In the turning drive of a palletizing robot, a 60-tooth gear and a motor's 20-tooth pinion, both module 4, stand upright 520 mm apart, and two equal idlers in a straight line between them pass the drive on. Each idler runs on a double-row ball bearing, 40 x 80 x 30.2 mm, whose inner ring is fixed to a stud; measured up from the lower face of the big gear's 36 mm wide teeth, the bearing stands from 3 to 33.2 mm and must also carry the idler's weight. The teeth see up to 3.5 kN in starting, in both directions, at about 900 rpm in a greased room that is 198 mm wide, with 4 mm free below the datum and 44 above; we need 60 a year.

The pitch radii of gear and pinion take 120 + 40 of the 520 mm. That leaves 360 for two equal idlers, so each has a 180 mm pitch circle: 45 teeth of module 4. Over the tips it is 188, inside the 198 mm room.

The teeth are 36 wide, like the big gear's. An idler's teeth bend both ways in every turn, but 3.5 kN / (36 × 4 × 0.4) is only about 60 MPa. Wear matters more, so I take 16MnCr5, turned, hobbed and case-hardened, with the bore ground afterwards to run true with the teeth.

The bore is 79.98 mm, a light press on the turning outer ring. It is open below and ends at 33.2 mm under a lip 2.8 thick with a 72 mm hole. The lip rests on the outer ring, so the gear hangs on its bearing and needs no circlip. Each tooth gap is 0.15 mm wide of nominal for backlash.

The part in build123d (millimetres):

```python
"""Idler."""

import cmath
import math
from typing import NamedTuple
from build123d import *

class Eye(NamedTuple):
    """A circle that an outline runs round."""
    u: float
    v: float
    r: float


class Seat(NamedTuple):
    """A fitted bore with a lead-in; floor is the bore that its shoulder runs in to (0: it has none), and is machined for a further length beyond."""
    at: tuple
    way: tuple
    d: float
    depth: float
    floor: float = 0
    beyond: float = 0


LEAD = 1  # lead-in chamfers
SWING_MODULE = 4
SWING_TEETH = (60, 45, 20)
SWING_FACE = 36
IDLER_BEARING = (40, 80, 30.2)
IDLER_LIP = 3


def spot(axis, u, v, level):
    return Vector({"X": (level, u, v), "Y": (u, level, v), "Z": (u, v, level)}[axis])


def polar(r, degrees):
    return r * math.cos(math.radians(degrees)), r * math.sin(math.radians(degrees))


def rect(u0, u1, v0, v1, r=0):
    return [(u0, v0, r), (u1, v0, r), (u1, v1, r), (u0, v1, r)]


def contour(points, axis, level, inset=0):
    """A closed outline of straights and arcs through corners (u, v), rounded corners (u, v, radius) and Eyes."""
    if sum(a[0] * b[1] - a[1] * b[0] for a, b in zip(points, [*points[1:], points[0]])) < 0:
        points = points[::-1]
    ways = []
    for a, b in zip(points, [*points[1:], points[0]]):
        run = complex(b[0] - a[0], b[1] - a[1])
        step = getattr(a, "r", 0) - getattr(b, "r", 0)
        ways.append(run / abs(run) * cmath.exp(1j * math.asin(step / abs(run))))
    arcs = []
    for point, come, go in zip(points, [ways[-1], *ways], ways):
        turn, centre = cmath.phase(go / come), complex(*point[:2])
        if isinstance(point, Eye):
            turn, r = turn % math.tau, point.r
        else:
            r = math.copysign(point[2], turn) if len(point) > 2 and point[2] else inset
            centre += come * r * (1j - math.tan(turn / 2))
        rim = [centre - 1j * come * cmath.exp(1j * turn * part) * (r - inset) for part in (0, 0.5, 1)]
        arcs.append([spot(axis, p.real, p.imag, level) for p in rim])
    edges = []
    for arc, following in zip(arcs, [*arcs[1:], arcs[0]]):
        if (arc[0] - arc[2]).length > 1e-6:
            edges.append(Edge.make_three_point_arc(*arc))
        edges.append(Edge.make_line(arc[2], following[0]))
    return Wire(edges)


def turned(profile, axis="Z", u=0, v=0):
    """A profile of (radius, level) or (radius, level, corner radius), revolved about an axis through (u, v)."""
    solid = Solid.revolve(Face(contour(profile, "Y", 0)), 360, Axis.Z)
    return Plane(spot(axis, u, v, 0), x_dir=spot(axis, 0, 1, 0), z_dir=spot(axis, 0, 0, 1)).location * solid


def into(at, way):
    """The place of a screw, pin or tool whose -z points along way."""
    return Plane(at, z_dir=-Vector(way)).location


def cutters(features):
    """The room that holes and seats take."""
    tools = []
    for f in features:
        if isinstance(f, Seat):
            r = f.d / 2
            shoulder = [(f.floor / 2, f.depth), (f.floor / 2, f.depth + f.beyond)] if f.beyond else []
            side = [(r + LEAD, -1), (r + LEAD, 0), (r, LEAD), (r, f.depth), *shoulder, (0, f.depth + f.beyond)]
        else:
            r, core = f.d / 2, f.drill / 2
            side = [(f.sink / 2, -1), (f.sink / 2, 0), (r, f.sink / 2 - r)] if f.sink else [(r, -1)]
            side += [(r, f.depth), *([(core, f.depth)] if core < r else []), *([(core, f.drilled)] if f.pitch else []), (0, f.to_tip)]
        tools.append(into(f.at, f.way) * turned([(0, 1), *((r, -depth) for r, depth in side)]))
    return tools


def chamfered(profile):
    points = []
    for before, (r, z, *cut), after in zip([profile[-1], *profile], profile, [*profile[1:], profile[0]]):
        for other in (before, after) if cut else ():
            part = cut[0] / math.dist(other[:2], (r, z))
            points.append((r + (other[0] - r) * part, z + (other[1] - z) * part))
        points += [] if cut else [(r, z)]
    return points


def revolved(profile, holes=()):
    with BuildPart() as piece:
        with BuildSketch(Plane.XZ):
            Polygon(*chamfered(profile), align=None)
        revolve(axis=Axis.Z)
        if holes:
            add(cutters(holes), mode=Mode.SUBTRACT)
    return piece.part


def grooved(profile, cut, holes=()):
    """A turned piece with a groove (radius, from, to) in its outside."""
    with BuildPart() as piece:
        add(revolved(profile, holes))
        if cut:
            add(turned(rect(cut[0], max(r for r, *_ in profile) + 1, *cut[1:])), mode=Mode.SUBTRACT)
    return piece.part


BACKLASH = 0.15


class Gear(NamedTuple):
    module: float
    teeth: int
    face: tuple
    profile: list
    key: tuple = ()
    holes: tuple = ()
    groove: tuple = ()


def tip_radius(module, teeth):
    return module * (teeth + 2) / 2


def wheel(module, teeth, face, inside, holes=()):
    return Gear(module, teeth, (0, face), [(inside[-1][0], 0, 0.5), (tip_radius(module, teeth), 0), (tip_radius(module, teeth), face), *inside[:-1]], holes=holes)


IDLER_BORE, IDLER_SEAT = IDLER_BEARING[1] - 0.02, IDLER_LIP + IDLER_BEARING[2]  # N7; the idler hangs on its bearing by a lip
IDLER = wheel(SWING_MODULE, SWING_TEETH[1], SWING_FACE, [(36, SWING_FACE, 0.5), (36, IDLER_SEAT), (IDLER_BORE / 2, IDLER_SEAT), (IDLER_BORE / 2, 0)])


def tooth_gap(module, teeth):
    """The gap between two 20 degree involute teeth, on the x axis."""
    pitch = module * teeth / 2
    base, root, over = pitch * math.cos(math.radians(20)), pitch - 1.25 * module, pitch + 1.1 * module

    def involute(r):
        angle = math.acos(min(base / r, 1))
        return math.tan(angle) - angle

    start = max(base, root)
    radii = [start + (over - start) * (k / 4) ** 1.5 for k in range(5)]
    flank = [polar(r, math.degrees((math.pi * module / 2 + BACKLASH) / (2 * pitch) - involute(pitch) + involute(r))) for r in radii]
    land = math.pi * module / 4 - 1.25 * module * math.tan(math.radians(20)) + BACKLASH / 2  # half of the hob's tip
    foot = polar(root, math.degrees(land / pitch)) if start > root else flank[0]
    blend = polar(math.hypot(root, land + 0.15 * pitch), math.degrees(math.atan2(land + 0.15 * pitch, root) - 0.152))
    with BuildSketch() as gap:
        with BuildLine():
            for side in (1, -1):
                Spline(*((x, side * y) for x, y in flank))
                if start > root:
                    ThreePointArc(*((x, side * y) for x, y in (foot, blend, flank[0])))
            ThreePointArc(foot, (root, 0), (foot[0], -foot[1]))
            ThreePointArc(flank[-1], (over + 1, 0), (flank[-1][0], -flank[-1][1]))
        make_face()
    return gap.sketch


gear = IDLER

gap = tooth_gap(gear.module, gear.teeth)
with BuildPart() as piece:
    add(grooved(gear.profile, gear.groove, gear.holes))
    with BuildSketch(Plane.XY.offset(gear.face[0])):
        with PolarLocations(0, gear.teeth, 180 / gear.teeth):
            add(gap)
    extrude(amount=gear.face[1] - gear.face[0], mode=Mode.SUBTRACT)
    if gear.key:
        Box(gear.key[1], gear.key[0], 400, align=(Align.MIN, Align.CENTER, Align.CENTER), mode=Mode.SUBTRACT)

result = piece.part
```
